Three motor leads leave a metal housing through a notch in its rim. We need the piece that protects them from the edges and closes the notch.

Datum: axis of the middle lead, where it meets the rim's inner face.

- Leads: three, silicone covered, 1.6 mm across, side by side at 2.6 mm pitch.
- Notch: 9 mm wide, floor 2 mm below the datum, open at the top. The rim is 2 to 2.5 mm thick here and its top is 6 mm above the datum.
- Inside the rim, the same floor continues. A circuit board lies 2.5 mm above the datum, from 1 mm inward, and the leads need the space from 3.4 mm inward.
- A rotor turns 6.7 mm above the datum.

The piece is already on the leads when they come down into the notch. It must stay put when a lead is tugged by hand. Dry indoor air; 1,500 a year.

It has to seal by its own squeeze and hold without a fastener, so it is compression moulded in NBR.

The body is 9.5 mm wide for the 9 mm notch, which presses 0.25 mm into each side. It is 2 mm long, to stay inside the rim, and its top lies 5.7 mm above the leads' axes, 1 mm clear of the rotor.

A flange behind the rim takes an outward tug. It is 11 mm wide, so it overlaps the notch by 1 mm on each side, and 2 mm thick, which reaches under the board and leaves the leads their space. Its 4.5 mm height fills the room between floor and board, so the board keeps the grommet from rising.

The three holes are 1.4 mm and grip the 1.6 mm leads. Outer corners are rounded 0.5 mm to slide down into the notch. The mould parts at the flange's face.

CAD program (FreeCAD, mm):

```python
"""Grommet. z runs along the leads and y up. The flange, below z = 0, lies behind the rim and under the winding board, which keep it in."""

import FreeCAD as App
import Part
from FreeCAD import Vector

BASE_H = 10
CHAMFER = 0.3
LEAD_IN = 0.5
FLOOR_Z = 6.5
WELL_Z = 2
NOTCH_W = 9
PHASES = (-1, 0, 1)
LEAD_PITCH = 2.6
LEAD_Z = 4
GROMMET_L, GROMMET_SQUEEZE, GROMMET_LIP, GROMMET_FLANGE, GROMMET_HOLE_D = 2, 0.25, 1, 2, 1.4  # its holes grip the leads

blocks = []
for width, top, length in ((NOTCH_W + 2 * GROMMET_SQUEEZE, BASE_H - CHAMFER, GROMMET_L), (NOTCH_W + 2 * GROMMET_LIP, FLOOR_Z, -GROMMET_FLANGE)):
    corner = Vector(-width / 2, WELL_Z - LEAD_Z, min(length, 0))
    block = Part.makeBox(width, top - WELL_Z, abs(length), corner)
    upright = [e for e in block.Edges if e.BoundBox.ZLength > abs(length) / 2]
    blocks.append(block.makeFillet(LEAD_IN, upright))
grommet = blocks[0].fuse(blocks[1]).removeSplitter()

holes = [
    Part.makeCylinder(GROMMET_HOLE_D / 2, GROMMET_L + GROMMET_FLANGE + 2, Vector(phase * LEAD_PITCH, 0, -GROMMET_FLANGE - 1))
    for phase in PHASES
]
grommet = grommet.cut(holes).removeSplitter()

result = grommet
Part.show(result)
```
